A heavy freezer door hangs on three hinges and must lift off for service. Each hinge has two die-cast leaves, one on the cabinet and one on the door above it, and needs a pin.

1. Both leaves have a through bore of 10 mm, 48.5 mm long. A plastic washer keeps them 2 mm apart and carries the door's weight.
2. The pin stays in the cabinet's leaf when the door is lifted, and the door turns freely on it through 135°.
3. The door can be raised by 42 mm at most.
4. The door's seal pushes the hinge side with about 500 N, and one hinge may have to take all of it.
5. Two people lower the door on to three pins at once, without seeing them well.
6. Room air, sometimes damp. 6,000 pins a year.

The pin is one straight piece, 70 mm long, with half in each leaf. The lower half is 10.06 mm thick and knurled, so it presses into the 10 mm bore and stays when the door is lifted. The upper half is 9.8 mm, which leaves the door 0.2 mm of play to turn and to slide off.

It stands 34 mm above the washer, so a lift of 42 mm clears it. The top tapers by 1.5 mm a side over its last 3 mm, which helps to find three bores at once.

Strength doesn't set the size: 500 N across 75 mm² is 7 MPa in shear. Bending counts for more: halfway up the door's half, 19 mm from the cabinet's leaf, 500 N makes 9.5 N m, or about 100 MPa in a 9.8 mm pin, and hardened bolt steel yields above 600 MPa. The bores set the size.

At 6,000 a year the pin is cold headed from bolt steel 23MnB4, with little waste, then knurled. Hardening keeps the running half from wearing, and zinc plating protects it from damp.

The model, in OpenSCAD:

```openscad
// Hinge pin.

$fn = 96;

PIN = 10;
PIN_END = 35;
// the pin's knurled end is pressed into the cabinet's leaf; its plain end runs in the door's
TIGHT = (PIN + 0.06) / 2;
FREE = (PIN - 0.2) / 2;
PIN_PROFILE = [
    [0, -PIN_END],
    [TIGHT - 0.5, -PIN_END],
    [TIGHT, 0.5 - PIN_END],
    [TIGHT, -2],
    [FREE, -1.5],
    [FREE, PIN_END - 3],
    [FREE - 1.5, PIN_END],
    [0, PIN_END]
];

module turned(profile) {
    rotate_extrude() polygon(profile);
}

turned(PIN_PROFILE);
```
